This tube is the outer body of a twin-tube oil damper on a quad bike. Heights are from its lower end. A base cup enters there with a spigot 28.8 mm across and 4 mm long, and is welded on. Inside, a 22 mm tube stands on the axis, and the gap round it must hold at least 25 cm³ over 107 mm. A rod guide 29.5 mm across fills the body from 122.5 to 129 mm, with a 1.5 mm O-ring in a 27.2 mm groove at 125.5 mm. On it lies a washer, 28.4 mm across and 2 mm thick, which the tube must hold down against 3,000 N. A rubber stop that swells to 24 mm rests on the washer from above. Outside, a collar of 32.5 mm bore slides and turns, and two lugs welded on opposite sides at 63 mm each bring 3,000 N down. Mud and water reach the outside. 100,000 are needed a year.

The collar and the oil gap settle the section: S355 tube, 32 mm outside and 29 mm in the bore. It leaves 280 mm² round the inner tube, or 30 cm³, and 0.5 mm of play for paint and the collar. The lugs' 6,000 N gives 6,000 / 144 mm² = 42 MPa along the wall. Their offset bends it locally much harder, close to yield by estimate, so samples need a push-off and fatigue test.

The tube is sawn, faced and bored. The top 10 mm under the rim is opened to 29.6 mm, which squeezes the O-ring from 1.5 to 1.2 mm and thins the wall to 1.2 mm for rolling. The rim is rolled in last, over the washer, to a 25 mm opening. It overlaps the washer by 1.7 mm a side and still clears the swollen stop. In shear it sees 3,000 / (π × 29.6 × 1.2) = 27 MPa. Bending is what counts: with the load midway across the overlap, 1.45 mm in from the wall, it is 6 × 3,000 × 1.45 / (π × 29.6 × 1.2²) = 195 MPa, against a yield of 355 MPa. Paint goes on before rolling, outside only, and the rim is touched up.

The model, in OpenSCAD:

```openscad
// Outer tube.

$fn = 96;

TUBE_D = 32;
TUBE_BORE = 29;
// bored mouth and rolled rim
SEAT_BORE = 29.6;
SEAT_DEPTH = 10;
RIM_BORE = 25;
RIM_R = 2;
CUP_AT = 12;
CUP_H = 15;
CUP_SPIGOT_H = 4;
LEDGE_DEPTH = 2.5;
INNER_L = 107.5;
SPIGOT_H = 3.5;
GUIDE_H = 20;
CLOSER_T = 2;
FOOT_H = 3.5;
TUBE_AT = CUP_AT + CUP_H;
FOOT_AT = TUBE_AT + CUP_SPIGOT_H - LEDGE_DEPTH;
GUIDE_AT = FOOT_AT + FOOT_H + INNER_L - SPIGOT_H;
CLOSER_AT = GUIDE_AT + GUIDE_H;
STOP_AT = CLOSER_AT + CLOSER_T;
RIM_T = (TUBE_D - SEAT_BORE) / 2;
TUBE_L = STOP_AT + RIM_T - TUBE_AT;

under_rim = TUBE_L - RIM_T;

// points of an arc about the centre of the rim's roll
function rim_arc(r, from, to, steps = $fn / 4) = [
    for (i = [0 : steps])
        let (a = from + (to - from) * i / steps)
            [TUBE_D / 2 - RIM_R + r * cos(a), TUBE_L - RIM_R + r * sin(a)]
];

module tube() {
    rotate_extrude()
        polygon(concat(
            [[TUBE_BORE / 2, 0], [TUBE_D / 2, 0]],
            rim_arc(RIM_R, 0, 90),
            [[RIM_BORE / 2, TUBE_L], [RIM_BORE / 2, under_rim]],
            rim_arc(RIM_R - RIM_T, 90, 0),
            [
                [SEAT_BORE / 2, under_rim - SEAT_DEPTH],
                [TUBE_BORE / 2, under_rim - SEAT_DEPTH]
            ]
        ));
}

tube();
```
